The sliding handle of a toy blaster has a contrasting panel at the back, where the palm pushes. Two ABS half shells with 2 mm walls close round it from left and right. Side-view positions (x rearward, z up) are in mm from a point on the bore axis, 63 mm ahead of the rear end of the handle's sleeve.

- Opening in both shells: corners (39.3, -40.6), (25, -49.5) and (6.3, -96.5), rounded 3, 4 and 8.5. Its upper and lower edges run back to (70, -43.5) and (70, -93.5).
- The panel continues the handle's skin, whose back line passes (45.5, -42), (42, -63), (36.5, -83.5) and (28.3, -98). The handle is about 26 thick.
- The palm pushes forward with up to 120 N. The panel must not come out or rattle, and should give grip.
- No exposed fixings.
- 200,000 a year; a small tool may have two slides.

The shells close from the sides, so they can trap the panel without any fixing of its own. A tab above and one below reach about 2 mm behind the edges of the opening. They lie 2.1 mm under the skin, just clear of the 2 mm shell walls.

The panel is a U-shaped ABS moulding that wraps round the back onto both flanks. Its wall is 3.2 mm, which leaves the tabs 1.1 mm thick. The outline is 0.15 mm smaller than the opening all round. This play and the 0.1 mm between tabs and shells would let the panel rattle, so each tab has a crush rib 0.3 mm high on its outer face near its left and right ends. The shells squeeze these ribs by 0.2 mm as they close. Since the tabs curve round the back, the squeeze also presses the panel forward against the edge of the opening. The crush ribs run fore and aft, so they need no slides.

For grip, three slanting ribs stand 0.7 mm proud, with rounded edges, about 13 mm apart down the handle. They run round onto the flanks, where they would catch in a plain two-part mould. Two slides free their ends; the rest draws off the open side.

CAD program (CadQuery, mm):

```python
"""Fore grip insert."""

import math
import cadquery as cq

PLAY = 0.15
RAISED = 0.7
INSERT_WALL, TAB_INSET = 3.2, 2.1
REACH = 30  # past the widest shell
HANDLE_HALF = 13
HANDLE_SECTION = ((0, 0), (0.01, 0.85), (0.2, 1.35), (0.65, 1), (0.99, 0.8), (1, 0))  # shares of width and half thickness
HANDLE_STEPS = 24
FORE_HEEL = 7
FORE_FRONT = ((7, -12), (8.3, -19), (12, -26), (11.5, -42), (5.5, -63), (-4.5, -80), (-11.3, -88), (-11.8, -100))
FORE_BACK = ((53.5, -12), (52.5, -19), (48.5, -25), (45.5, -42), (42, -63), (36.5, -83.5), (28.3, -98), (18.3, -108.6))
FORE_WINDOW = ((70, -43.5), (39.3, -40.6, 3), (25, -49.5, 4), (6.3, -96.5, 8.5), (70, -93.5))
FORE_TABS = (((40, -45), (70, -45), (70, -41), (40, -38.5)), ((17, -92), (70, -92), (70, -96), (17, -98)))
CRUSH = 0.3  # height of the crush ribs: 0.1 to reach the shells, and 0.2 for them to squeeze
CRUSH_RIBS = (((40, -39.2), (42, -39.3), (42, -39.7), (40, -39.8)), ((17, -96.6), (20, -96.7), (20, -97.1), (17, -97.2)))  # from the tabs' front edges
FORE_RIB, FORE_RIB_STEP = ((30, -56.5), (29.5, -62.5), (51, -53.8), (51, -47.8)), (-4, -12.3)


def prism(*outlines):
    """Outlines, extruded from the middle plane to the left."""
    sketch = cq.Workplane("XZ")
    for outline in outlines:
        sketch = sketch.polyline(outline).close()
    return sketch.extrude(REACH)


def fore_handle(inset):
    """Lofted between its front and back lines; the foot is cut with draft and rounded."""
    front, back = (
        cq.Edge.makeSpline([cq.Vector(x, 0, z) for x, z in points]) for points in (FORE_FRONT, FORE_BACK)
    )
    sections = []
    for step in range(HANDLE_STEPS + 1):
        t = step / HANDLE_STEPS
        across = (back.positionAt(t) - front.positionAt(t)).normalized()
        down = across.cross(cq.Vector(0, -1, 0))
        start = front.positionAt(t) + across * (inset / across.cross(front.tangentAt(t)).Length)
        end = back.positionAt(t) - across * (inset / across.cross(back.tangentAt(t)).Length)
        width = (end - start).Length
        section = (
            cq.Workplane(cq.Plane(start, across, down))
            .bezier([(u * width, v * (HANDLE_HALF - inset)) for u, v in HANDLE_SECTION])
            .close()
        )
        sections.append(section.val())

    draft = math.radians(2)
    normal = cq.Vector(down.x, down.z * math.sin(draft), down.z * math.cos(draft))
    below = (
        cq.Workplane(cq.Plane(start - normal * (1 + inset), normal=normal))
        .rect(4 * REACH, 4 * REACH)
        .extrude(REACH)
    )
    return (
        cq.Workplane(obj=cq.Solid.makeLoft(sections))
        .cut(below)
        .faces("<Z")
        .edges("<Y")
        .fillet(FORE_HEEL - inset)
    )


window = (
    cq.Workplane("XZ")
    .polyline([corner[:2] for corner in FORE_WINDOW])
    .close()
    .offset2D(-PLAY)
    .extrude(REACH)
)
for x, z, radius in (corner for corner in FORE_WINDOW if len(corner) == 3):
    window = window.edges(cq.selectors.NearestToPointSelector((x, -REACH / 2, z))).fillet(radius - PLAY)

dx, dz = FORE_RIB_STEP
ribs = (
    prism(*[[(x + k * dx, z + k * dz) for x, z in FORE_RIB] for k in range(3)])
    .intersect(fore_handle(-RAISED))
    .edges("not |Y")
    .filter(lambda edge: edge.Center().y < -PLAY)
    .fillet(0.8)
)

part = fore_handle(0).intersect(window)
tab_form = fore_handle(TAB_INSET)
for tab in FORE_TABS:
    part = part.union(tab_form.intersect(prism(tab)))
crush_ribs = prism(*CRUSH_RIBS).intersect(fore_handle(TAB_INSET - CRUSH))
part = part.union(crush_ribs).union(ribs).cut(fore_handle(INSERT_WALL))

result = part.mirror("XZ", union=True)
```
